We need one half of a small gearmotor's housing, 40,000 a year. Datum: output shaft axis at the joint plane, x forward, y up, depth z into this half. A matching half closes it.

- Body: 22.4 mm high, 9.4 mm deep; M3 screws pass through at x = -20.6, y = ±8.75.
- Shaft: 5.4 mm, along z, 4.5 N on this bearing.
- Steel pin: 2 mm, at x = -12. The lowest gear on it has its back at z = 4.4; the motor's pinion pushes its rim deeper at x = -19.
- Gears sweep 9.4 mm radius about both axes.
- Motor: along x at z = 0, 20 mm across, 15 over flats that face ±z; front face at x = -26, with a 6 mm boss.
- An elastic strap, 0.9 mm thick, pulls the motor forward. Its window, 4.9 mm wide, catches this half from the front, at x = -31.5.

Greased gears; dusty floors.

Every feature can be formed along z, so a two-plate mould makes it in ABS; a small window through the wall lets the mould form the underside of the strap hook. Walls are 1.2 mm, which leaves 0.6 mm round the 9.4 mm gears.

The shaft runs directly in a 5.55 mm bore, lengthened by a 0.5 mm collar outside. The pin stands in a boss with 3.75 mm of seat, whose end also carries the lowest gear. A separate 2 mm post at x = -19 backs that gear's rim where the pinion pushes it, so the teeth stay in mesh.

Half a flatted sleeve takes the first 11.5 mm of the motor, with 0.1 mm of play on each flat. A lug 4.5 mm wide on its outside holds the strap.

Four 1.5 mm pegs locate the other half, and two bosses take 1.7 mm tapping screws just ahead of the motor. A drilled tab stands at the front end.

The part in build123d (millimetres):

```python
"""Case base."""

from math import radians, tan
from build123d import *

SIDES = (1, -1)
ON_BASE = (Align.CENTER, Align.CENTER, Align.MIN)
draft_angle, fine_draft = 1, 0.6
lead_in = 0.3
play = 0.2
shaft_play = 0.15
m3_hole = 3.2
case_w, case_h, case_end_x, case_back_x, case_corner_r = 18.8, 22.4, 11.2, -25.8, 4.5
case_wall, case_edge_r = 1.2, 0.5
case_floor_z = case_w / 2 - case_wall
mount_x, mount_pitch, mount_boss_d = -20.6, 17.5, 5.1
socket_end_x, socket_w = -37.5, 17.4
tab_l, tab_w, tab_t, tab_hole_d = 5, 5, 2.5, 2.8
lug_x, lug_l, lug_w, lug_h, hook_l, hook_t = -31.5, 2.2, 4.5, 2.3, 1.3, 1.2
collar_d = 7.6
collar_h = 0.5
pegs, peg_d, peg_h, peg_boss_d = ((8.4, 8.4), (-24.1, 9.3)), 1.5, 2, 3.8
case_screw_at = (-23.3, 5.7)
case_screw_boss_d = 4.8
case_pilot_d = 1.2
panel_depth = 0.2
base_panel = (8, 10.5)
peg_core_d, peg_core_depth = 1.5, 3
rim_rest_d = 2  # a post backs the crown gear's rim under the motor pinion
shaft_d = 5.4
module = 0.5
crown_teeth = 28
small_teeth = 12
large_teeth = 36
pin_x = -module * (small_teeth + large_teeth) / 2
pin_d = 2
gear_hub_d = 4.4
crown_z = -4.4
crown_float = 0.05  # pushed back on its boss and post, the crown keeps a contact ratio of 1.2
motor_d = 20
motor_flats = 15
motor_boss_d = 6


def mirrored(*points):
    return [(x, side * y) for x, y in points for side in SIDES]


def flatted(diameter, flats, plane=Plane.XY):
    """A circle with two flats: the section of the motor and of its sleeve."""
    with BuildSketch(plane) as section:
        Circle(diameter / 2)
        Rectangle(2 * diameter, flats, mode=Mode.INTERSECT)
    return section.sketch


def turned(*points):
    """The half section (radius, z) of a round piece."""
    with BuildSketch(Plane.XZ) as section:
        with BuildLine():
            Polyline(*points, close=True)
        make_face()
    return section.sketch


def cored_holes(places, diameter, length):
    """Holes that rise from z = 0 and narrow, with draft, to diameter at their far end."""
    with BuildPart() as holes:
        with Locations(places):
            Cone(diameter / 2 + length * tan(radians(fine_draft)), diameter / 2, length, align=ON_BASE)
    return holes.part


def bore(diameter, bottom, top):
    """The half section of a through bore with a lead-in at each end."""
    r = diameter / 2
    return turned((0, bottom), (r + lead_in, bottom), (r, bottom + lead_in), (r, top - lead_in), (r + lead_in, top), (0, top))


def case_outline(inset):
    with BuildSketch() as outline:
        with Locations((case_end_x - inset, 0)):
            Rectangle(case_end_x - case_back_x - 2 * inset, case_h - 2 * inset, align=(Align.MAX, Align.CENTER))
        fillet(outline.vertices().group_by(Axis.X)[-1], case_corner_r - inset)
    return outline.sketch


def gear_room():
    """The hollow of a case half, with the bosses that stand in it."""
    with BuildPart() as room:
        extrude(case_outline(case_wall), amount=case_floor_z, taper=fine_draft)
        fillet(room.edges().group_by(Axis.Z)[-1], case_wall / 3)
        for places, diameter in ((mirrored((mount_x, mount_pitch / 2)), mount_boss_d), (mirrored(case_screw_at), case_screw_boss_d),
                                 (mirrored(*pegs), peg_boss_d)):
            with BuildSketch():
                with Locations(places):
                    Circle(diameter / 2)
            extrude(amount=case_floor_z, taper=-fine_draft, mode=Mode.SUBTRACT)
    return room.part


def motor_socket(diameter, flats, end_x, start_x, start_draft):
    """Half of the flatted sleeve round the motor, with draft on both ends."""
    lean = flats * tan(radians(draft_angle))
    with BuildPart() as socket:
        extrude(flatted(diameter, flats, Plane.YZ), amount=2 * end_x)
        with BuildSketch(Plane.XZ):
            with BuildLine():
                Polyline((end_x, 0), (start_x, 0), (start_x - lean * start_draft, flats), (end_x + lean, flats), close=True)
            make_face()
        extrude(amount=diameter, both=True, mode=Mode.INTERSECT)
    return socket.part


def motor_pocket():
    return motor_socket(motor_d + play / 2, motor_flats + play, socket_end_x - 1, case_back_x, 1)


def hook_window():
    """The opening through the socket's wall under the strap hook."""
    with BuildPart() as window:
        with Locations((lug_x, 0, motor_flats / 2)):
            Box(hook_l, lug_w, (socket_w - motor_flats) / 2 + lug_h - hook_t, align=(Align.MIN, Align.CENTER, Align.MIN))
    return window.part


def case_half():
    """What base and lid share. The joint face is z = 0."""
    with BuildPart() as half:
        extrude(case_outline(0), amount=case_w / 2, taper=fine_draft)
        fillet(half.edges().group_by(Axis.Z)[-1], case_edge_r)
        add(motor_socket(case_h - play / 2, socket_w, socket_end_x, case_back_x + case_wall / 2, 0))
        with Locations((0, 0, case_w / 2)):
            Cylinder(collar_d / 2, collar_h, align=ON_BASE)
        with Locations((lug_x - lug_l, 0, socket_w / 2)):
            Box(lug_l + hook_l, lug_w, lug_h, align=(Align.MIN, Align.CENTER, Align.MIN))
        add(gear_room(), mode=Mode.SUBTRACT)
        add(motor_pocket(), mode=Mode.SUBTRACT)
        add(hook_window(), mode=Mode.SUBTRACT)
        with BuildSketch(Plane.YZ.offset(case_back_x + case_wall / 2)):  # seat of the motor's front boss
            Circle((motor_boss_d + play / 2) / 2)
        extrude(amount=case_wall, both=True, mode=Mode.SUBTRACT)
        revolve(bore(shaft_d + shaft_play, case_floor_z, case_w / 2 + collar_h + lead_in), Axis.Z, mode=Mode.SUBTRACT)
        add(cored_holes(mirrored((mount_x, mount_pitch / 2)), m3_hole, case_w / 2), mode=Mode.SUBTRACT)
    return half.part


pin_boss_z = -crown_z + crown_float
with BuildPart() as base:
    add(case_half())
    with Locations((case_end_x - case_wall / 2, 0)):
        Box(tab_l + case_wall / 2, tab_w, tab_t, align=(Align.MIN, Align.CENTER, Align.MIN))
    with Locations((case_end_x + tab_l / 2, 0)):
        Hole(tab_hole_d / 2)
    with BuildSketch(Plane.XY.offset(pin_boss_z)):  # carries the pin and the crown gear
        with Locations((pin_x, 0)):
            Circle(gear_hub_d / 2)
        with Locations((pin_x - module * crown_teeth / 2, 0)):
            Circle(rim_rest_d / 2)
    extrude(amount=case_floor_z - pin_boss_z, taper=-draft_angle)
    with Locations(Location((pin_x, 0, pin_boss_z), (180, 0, 0))):
        CounterSinkHole(pin_d / 2, pin_d / 2 + lead_in, case_floor_z - pin_boss_z, 90)
    with Locations(mirrored(*pegs)):
        Cylinder(peg_d / 2, peg_h, align=(Align.CENTER, Align.CENTER, Align.MAX))
    chamfer(base.edges().group_by(Axis.Z)[0], lead_in)
    add(cored_holes(mirrored(case_screw_at), case_pilot_d, case_w / 2), mode=Mode.SUBTRACT)
    with BuildSketch(Plane.XY.offset(case_w / 2)):
        with Locations((mount_x + base_panel[0] / 4, 0)):
            RectangleRounded(*base_panel, 1)
    extrude(amount=-panel_depth, mode=Mode.SUBTRACT)
    with Locations([(x, y, case_w / 2) for x, y in mirrored(pegs[0])]):
        Hole(peg_core_d / 2, peg_core_depth)

result = base.part
```
